In a guide robot, a laser scanner looks out through an open slit between two decks. Posts hold the upper deck, which carries the screen and its frame.

- Clear distance between the decks: 40 mm.
- Lower deck: 6 mm thick. Upper deck: 5 mm thick. Both have 6.6 mm holes, in line, for M6 x 16 screws from outside.
- Load on one post: up to 300 N, pull or push.
- The posts stand in a lit gap, so they should be slim: 20 mm across at most.
- Indoor air, no water.
- Six per robot, 1,800 a year.

Six identical spacers with a thread in each end are a lathe job: 14 mm aluminium bar, faced to 40 mm, chamfered 0.5 mm and tapped M6 at both ends.

The diameter leaves 4 mm of wall round the thread. At 300 N the threaded section of 126 mm² sees only 2.4 MPa, so a thicker post would just cast more shadow.

The thread depth needs care. Each thread is 14 mm deep, with 3 mm of drill room and a 1.5 mm drill point, so the two holes take 37 mm and leave 3 mm of solid metal. Threads of 16 mm would need 41 mm and the holes would meet. The screws reach 10 and 11 mm into the post, so 14 mm is enough.

CAD program (build123d, mm):

```python
"""Gap post."""

import math
from build123d import *

EDGE, TAP_ROOM = 0.5, 3  # chamfer of the outer rim at each end; drilled depth under a blind thread
POST_D = 14
GAP_THREAD = 14
DECK_Z = 184
DECK_T = 6
DECK_TOP = DECK_Z + DECK_T
UPPER_Z = 230
GAP_POST_L = UPPER_Z - DECK_TOP


def drill_point(diameter):
    return diameter / 2 / math.tan(math.radians(59))


def tapped(place, size, core, thread):
    """A blind tapped hole along the place's -z: the thread at its major diameter, then the tap drill and its point."""
    depth = thread + TAP_ROOM
    outline = [(0, 0), (size / 2, 0), (size / 2, -thread), (core / 2, -thread), (core / 2, -depth), (0, -depth - drill_point(core))]
    add(place * Solid.revolve(Face(Wire.make_polygon([(r, 0, z) for r, z in outline])), 360, Axis.Z), mode=Mode.SUBTRACT)


def post_blank(diameter, length):
    with BuildPart() as post:
        Cylinder(diameter / 2, length, align=(Align.CENTER, Align.CENTER, Align.MIN))
        chamfer(post.edges().filter_by(GeomType.CIRCLE), EDGE)
    return post.part


diameter = POST_D
length = GAP_POST_L
thread = GAP_THREAD

with BuildPart() as post:
    add(post_blank(diameter, length))
    for end in (Pos(0, 0, length), Rot(180, 0, 0)):
        tapped(end, 6, 5, thread)

result = post.part
```
